- One bearing at each end of a tap's swivel sleeve, between the sleeve and a fixed brass journal.
- Datum: the sleeve's end face. Seat in the sleeve: 43 mm bore, 2.5 mm deep, ending at a step down to 39.4 mm.
- Journal: 37.7 mm. Play on it about 0.15 mm on the diameter; the metal parts themselves have 0.5 mm.
- The sleeve's end must stay 0.5 mm off the flat face that it turns against.
- Load: 430 N sideways, in the spout's own vertical plane, when someone leans on it. Turned by hand.
- In assembly one ring slides over greased O-rings that stand out to 39 mm.
- Splash water, up to 70 °C.
- 100,000 a year, two per tap.

Slow turning against brass without upkeep suits acetal, and 100,000 a year suits moulding. The ring is 3 mm high: 2.5 mm in the seat and 0.5 mm proud to take the end thrust. The lean gives 430 / (37.7 x 2.4) = 4.8 MPa on average; the higher pressure at the edges needs a test.

It is split by 1.5 mm and moulded 0.08 mm over the seat's diameter, so it springs in and grips. Closing by that amount brings the bore to 37.85 mm, which is the play asked for. The split lies at the side, away from the load.

A 0.6 mm chamfer on the outer end of the bore eases the ring over the O-rings. The gate sits on a flat 0.6 mm deep, opposite the split, so its stub cannot push the ring off its seat.

The model, in FreeCAD:

```python
"""Glide ring."""

import FreeCAD as App
import Part
from FreeCAD import Vector

GLIDE_GRIP, GLIDE_PLAY, GLIDE_PROUD, GLIDE_LEAD, GLIDE_SPLIT = 0.08, 0.15, 0.5, 0.6, 1.5
GATE_FLAT = 0.6  # depth of a flat on the rim, which keeps the gate's vestige off the seat
SLEEVE_BORE = 38.2
SEAT_D = 43
SEAT_L = 2.5
LAND_PLAY = 0.5
JOURNAL_D = SLEEVE_BORE - LAND_PLAY

outer_r = (SEAT_D + GLIDE_GRIP) / 2
inner_r = (JOURNAL_D + GLIDE_PLAY + GLIDE_GRIP) / 2  # the split closes by the grip when it is fitted
height = SEAT_L + GLIDE_PROUD
base = Vector(0, 0, -GLIDE_PROUD)

# the rim's seam is turned to +Y, where the split removes it
rim = Part.makeCylinder(outer_r, height, base).rotated(Vector(0, 0, 0), Vector(0, 0, 1), 90)
bore = Part.makeCylinder(inner_r, height, base)
lead = Part.makeCone(inner_r + GLIDE_LEAD, inner_r, GLIDE_LEAD, base)  # eases it over the O-rings
ring = rim.cut(bore).cut(lead)

# the split lies at the side, clear of the spout's weight
split = Part.makeBox(
    GLIDE_SPLIT, SEAT_D / 2, 2 * SEAT_L, Vector(-GLIDE_SPLIT / 2, SEAT_D / 4, -SEAT_L)
)
ring = ring.cut(split)

# flat for the gate, opposite the split
flat = Part.makeBox(
    SEAT_D, 2 * GATE_FLAT, 2 * SEAT_L, Vector(-SEAT_D / 2, -outer_r - GATE_FLAT, -SEAT_L)
)
ring = ring.cut(flat)

result = ring
Part.show(result)
```
